- Holds the screw drive of one finger in a powered hand and carries the knuckle on top.
- Datum: knuckle pivot. Sizes are in mm, below it unless said.
- Chassis: flat seat 3.3 behind the pivot, in a channel 7.08 wide from 5 to 25.6 and 12.6 wide below; M2 screws from behind at 17 and 25.
- Knuckle base: rests at 2.4, but for a round boss, 2.8 in radius about the pivot, that dips lower across the full width. Its tongue, 2.46 wide, hangs to 12.5, from 3.3 behind to 1 in front, with screw holes 1 behind at 6.1 and 10.5.
- Screw axis: 4 in front. Thrust bearing 9 across, top face at 30.2. Gearmotor 12 across, face at 35.6, with radial M1.6 threads 1.6 lower, front and back.
- Nut: 4.92 across and 9 long, with a 2.4 fin toward the palm; runs 18 down from 2.7. The fin carries a chin 5 wide, 8.4 to 11.2 in front, its foot at 9.8 before the run; just past the run it stops on this part.
- Motors of neighbouring fingers come within 14.4 between axes.
- Load: up to 650 N upward from the bearing.
- Greased, indoors, 2,000 a year.

The nut slides in this part while the bearing pushes up on it, so it is milled from 7075-T6.

The upper part is 7 mm wide, which leaves 1 mm beside the 5 mm guide bore. A 2.5 mm slot toward the palm keeps the nut from turning. The bearing meets a shoulder between 5 and 9 mm diameter: 650 N on 44 mm² is 15 MPa.

Below, the block is only 10.6 mm wide, less than the motor. The 12 mm socket therefore breaks through both sides and leaves a prong in front and behind, each with a screw into the motor. That keeps the neighbours clear.

A slit at the back takes the tongue, and two M1.6 screws close it. It is 2.5 mm wide and each flank is held to 0.01 mm, so that it grips before the guide bore pinches the nut.

The model, in build123d:

```python
"""Drive housing."""

import math
from build123d import *

SINK = {1.6: 3.6, 2: 4.4, 2.5: 5.5, 3: 6.3}  # ISO 15065
WELL = {1.6: 4.2, 2: 6.2}
HOUSING_HALF = 3.5
BOSS_GROOVE = (2, -3)
FORK_HALF = 1.25
SCREW_F = 4
GUIDE_D = 5
HOUSING_F, HOUSING_TOP, BLOCK_TOP, BLOCK_R, FIN_RELIEF = (-3.3, 7), -2.4, -28.2, 5.3, 1.2
THRUST = (4, 9, 4)
BEARING_TOP = -30.2
TONGUE_SCREWS = [(-1, -6.1), (-1, -10.5)]
TONGUE_SEAT = 3.3
TONGUE_END = -12.5
SEAT_SCREWS = (-17, -25)
MOTOR_D = 12
SEAT_DEPTH = {"finger": 5.4, "thumb": 8.85, "swing": 6.55}
PRONG_R = 7.3
PRONG_GAP = 3.3
PRONG_LEN = 4.5
MOTOR_SCREW_Z = -1.6
MOTOR_FACE = BEARING_TOP - SEAT_DEPTH["finger"]
SIDE = Plane((0, 0, 0), x_dir=(0, -1, 0), z_dir=(-1, 0, 0))
SCREW_SEAT = Pos(0, -SCREW_F, BEARING_TOP)
CUT = Mode.SUBTRACT


def point(place, *at):
    return (place * Pos(*at)).position


def polar(r, angle, origin=(0, 0)):
    return origin[0] + r * math.cos(math.radians(angle)), origin[1] + r * math.sin(math.radians(angle))


def heading(a, b):
    return math.degrees(math.atan2(b[1] - a[1], b[0] - a[0]))


def outline(corners):
    """A polygon; a third number rounds that corner."""
    flat = [c[:2] for c in corners]
    turning = sum(a[0] * b[1] - a[1] * b[0] for a, b in zip(flat, flat[1:] + flat[:1]))
    with BuildSketch() as sketch:
        Polygon(*(flat if turning > 0 else flat[::-1]), align=None)
        for x, y, r in (c for c in corners if len(c) == 3):
            fillet(sketch.vertices().sort_by_distance((x, y, 0))[0], r)
    return sketch.sketch


def rect(x0, x1, y0, y1, r=0):
    return outline([(x, y, r) if r else (x, y) for x, y in ((x0, y0), (x1, y0), (x1, y1), (x0, y1))])


def disc(at, r):
    with BuildSketch() as sketch:
        with Locations(at):
            Circle(r)
    return sketch.sketch


def strap(a, ra, b, rb):
    """Two eyes and the tangents between them."""
    way, spread = heading(a, b), math.degrees(math.acos((ra - rb) / math.dist(a, b)))
    a1, a2, b1, b2 = (polar(r, way + s * spread, c) for c, r in ((a, ra), (b, rb)) for s in (1, -1))
    with BuildSketch() as sketch:
        with BuildLine():
            ThreePointArc(a1, polar(-ra, way, a), a2)
            Line(a2, b2)
            ThreePointArc(b2, polar(rb, way, b), b1)
            Line(b1, a1)
        make_face()
    return sketch.sketch


def along_x(sketch, x0, x1, mode=Mode.ADD):
    """Extrudes a finger's side outline across the finger."""
    extrude(SIDE.offset(-x0) * sketch, x1 - x0, dir=(1, 0, 0), mode=mode)


def along_y(sketch, y0, y1, mode=Mode.ADD):
    extrude(Plane.XZ.offset(-y0) * sketch, y1 - y0, dir=(0, 1, 0), mode=mode)


def along_z(sketch, z0, z1, mode=Mode.ADD):
    extrude(Plane.XY.offset(z0) * sketch, z1 - z0, dir=(0, 0, 1), mode=mode)


def turned(profile, mode=Mode.ADD):
    """Revolves (diameter, z) corners about Z."""
    revolve(Plane.XZ * outline([(d / 2, z) for d, z in profile]), Axis.Z, mode=mode)


def hole(at, way, d, depth, sink=0, tip=False):
    """A hole from a face, with a 90 degree countersink and the drill's point if asked."""
    mouth = Plane(at, z_dir=way)
    add(Solid.make_cylinder(d / 2, depth, mouth), mode=CUT)
    if tip:
        add(Solid.make_cone(d / 2, 0, d / 2 * math.tan(math.radians(31)), mouth.offset(depth)), mode=CUT)
    if sink:
        add(Solid.make_cone(sink / 2, d / 2, (sink - d) / 2, mouth), mode=CUT)


def sunk(at, way, d, depth, well=0):
    """Clearance and seat for an ISO 7046 screw, if need be at the foot of a well that takes the countersink."""
    hole(at, way, d + 0.2, depth, sink=SINK[d])
    hole(at, -Vector(way), WELL[d] if well else SINK[d], well or 1)


def motor_seat(kind):
    """Seat of the F4-9M bearing, from its shoulder down, and the gearmotor's socket between two prongs, with a screw through each."""
    face = -SEAT_DEPTH[kind]
    mouth = face - PRONG_LEN
    with BuildPart() as seat:
        turned([(0, 0), (THRUST[1], 0), (THRUST[1], face), (MOTOR_D, face), (MOTOR_D, mouth), (0, mouth)])
        along_z(rect(-PRONG_R, PRONG_R, -PRONG_GAP, PRONG_GAP), mouth, face)
    return seat.part


def motor_screws(kind, seat):
    """Seat and inward way of the two screws that hold and clock a gearmotor."""
    return [(point(seat, 0, side * PRONG_R, MOTOR_SCREW_Z - SEAT_DEPTH[kind]), seat.position - point(seat, 0, side, 0)) for side in (-1, 1)]


def mount_motor(kind, seat):
    add(seat * motor_seat(kind), mode=CUT)
    for at, way in motor_screws(kind, seat):
        sunk(at, way, 1.6, 2, well=4)


def nut_way():
    """The nut's guide bore, and the slot for its fin, which runs on so that the nut's chin lands flat on the block."""
    with BuildPart() as way:
        along_z(disc((0, -SCREW_F), GUIDE_D / 2), BEARING_TOP, HOUSING_TOP)
        along_y(rect(-FORK_HALF, FORK_HALF, BLOCK_TOP - FIN_RELIEF, HOUSING_TOP + 2, 1), -HOUSING_F[1] - 6, -SCREW_F)
    return way.part


back, front = HOUSING_F
with BuildPart() as housing:
    along_x(rect(back, front, BLOCK_TOP, HOUSING_TOP), -HOUSING_HALF, HOUSING_HALF)
    along_x(rect(back, SCREW_F + PRONG_R, MOTOR_FACE - PRONG_LEN, BLOCK_TOP), -BLOCK_R, BLOCK_R)
    add(nut_way(), mode=CUT)
    mount_motor("finger", SCREW_SEAT)
    hole((0, -SCREW_F, HOUSING_TOP), (0, 0, -1), GUIDE_D, 1, sink=GUIDE_D + 0.6)
    along_y(strap((0, 0), FORK_HALF, (0, TONGUE_END), FORK_HALF), -SCREW_F, -back, CUT)
    along_x(rect(-BOSS_GROOVE[0], *BOSS_GROOVE, 0), -9, 9, CUT)
    for f, u in TONGUE_SCREWS:
        hole((-HOUSING_HALF, -f, u), (1, 0, 0), 1.8, HOUSING_HALF, sink=SINK[1.6] + 2 * (HOUSING_HALF - TONGUE_SEAT))
        hole((0, -f, u), (1, 0, 0), 1.6, HOUSING_HALF)
    for u in SEAT_SCREWS:
        hole((0, -back, u), (0, -1, 0), 2, SCREW_F - back)

result = housing.part
```
